- 200,000 a year, two in each walking toy.
- Carries a hind leg's crank motion to the front leg of the same side.
- Datum: crankshaft axis. The hind leg's stub, 9 mm, circles it at 3 mm radius.
- The front leg rocks about a point 59 mm forward and 6 mm up. Its drive pin, 4 mm, sits 12.5 mm from that point, at mid stride 70 degrees above the rearward horizontal. It should swing equally both ways. Stub and drive pin are acetal.
- Room sideways: 2.6 mm, between the hind leg's plate and a rib on the trunk. The rib is a ring of 16 mm inside diameter about the crankshaft.
- The link must also keep the hind leg from being pulled out through that ring.
- Push and pull up to 36 N with the crank square to the link, at 80 turns a minute. With the crank in line, a child's pull on the paw can make about 460 N. No upkeep.

For an equal swing the crank stands square, at mid stride, to the line from the crankshaft to the drive pin. That line is 57.5 mm long, so the eyes are √(57.5² + 3²) = 57.6 mm apart. The leg then swings 14.2 degrees one way and 13.6 the other, which is equal within the pins' play.

Both eyes turn on plain pins without upkeep, with 0.2 mm of play: bores of 9.2 and 4.2 mm, chamfered for assembly. A link of moulded acetal would wear and squeak, as it runs dry on acetal pins. That too speaks for the steel below.

In the 2.6 mm gap I make the link 2 mm thick, which leaves 0.3 mm each side. The bar is 5.8 mm wide. In tension 36 N is only 6 MPa, beside the small eye's bore. In compression the thickness decides: with pinned ends, even 2.2 mm of acetal would buckle at about 41 N. That is a small margin, and the 460 N with the crank in line would bend it. So the link is steel sheet, fine-blanked with coined chamfers, deburred and nickel-plated. It buckles only at about 2,400 N, bears 460 N in tension at 72 MPa beside the small bore and runs dry on the acetal pins. The drive pin needs its own check at 460 N, which I ask of the front leg's designer. The crank's pin inside the stub takes the same force: 5 mm of acetal, loaded 4.2 mm from its root, would see about 155 MPa, over twice what it bears. So I ask the crank's designer for a steel crank with the same 5 mm pin, and for the same check of its shaft and bearings. Until all this is settled, only the link itself is sure to bear 460 N.

The large eye is 14.8 mm across. Centred, it would slip through the 16 mm ring, but it always rides 3 mm off centre. It therefore reaches up to 2.4 mm past the ring's inner edge on one side and holds the leg in.

The model, in OpenSCAD:

```openscad
// Link. Its origin is the large eye's centre, 3 mm off the crankshaft axis, on the face toward the hind leg's plate; x runs to the small eye, z outward from the toy.

$fn = 96;
eps = 0.01;

LEAD = 0.3;  // chamfer at a hole's mouth
SHOULDER = [0, 64];
CRANK = [59, 58];
THROW = 3;
STUB = 9;
ARM = 12.5;  // the drive pin from the front leg's pivot: distance
ARM_ANGLE = 70;  // and degrees above the rearward horizontal
PIVOT = 4;
PLAY = 0.2;
LINK_Z = [18.5, 20.5];  // steel sheet 2 mm thick, with 0.3 mm free on each side

function polar(radius, degrees, about) = about + radius * [cos(degrees), sin(degrees)];

function bearing(start, end) = atan2(end[1] - start[1], end[0] - start[0]);

ARM_PIN = polar(ARM, ARM_ANGLE, SHOULDER);
CRANK_ANGLE = bearing(CRANK, ARM_PIN) + 90;
HIP = polar(THROW, CRANK_ANGLE, CRANK);
LINK = norm(ARM_PIN - HIP);

thick = LINK_Z[1] - LINK_Z[0];

// A through hole whose mouth at z = 0 is chamfered.
module bore(x, d) {
    translate([x, 0, 0])
        rotate_extrude()
            polygon([
                [0, -eps],
                [d / 2 + LEAD + eps, -eps],
                [d / 2, LEAD],
                [d / 2, thick + eps],
                [0, thick + eps]
            ]);
}

difference() {
    linear_extrude(thick) {
        circle(STUB / 2 + 2.9);  // this eye lies behind the trunk's rib
        translate([0, -5.8 / 2])
            square([LINK, 5.8]);
        translate([LINK, 0])
            circle(3.7);
    }
    bore(0, STUB + PLAY);
    bore(LINK, PIVOT + PLAY);
}
```
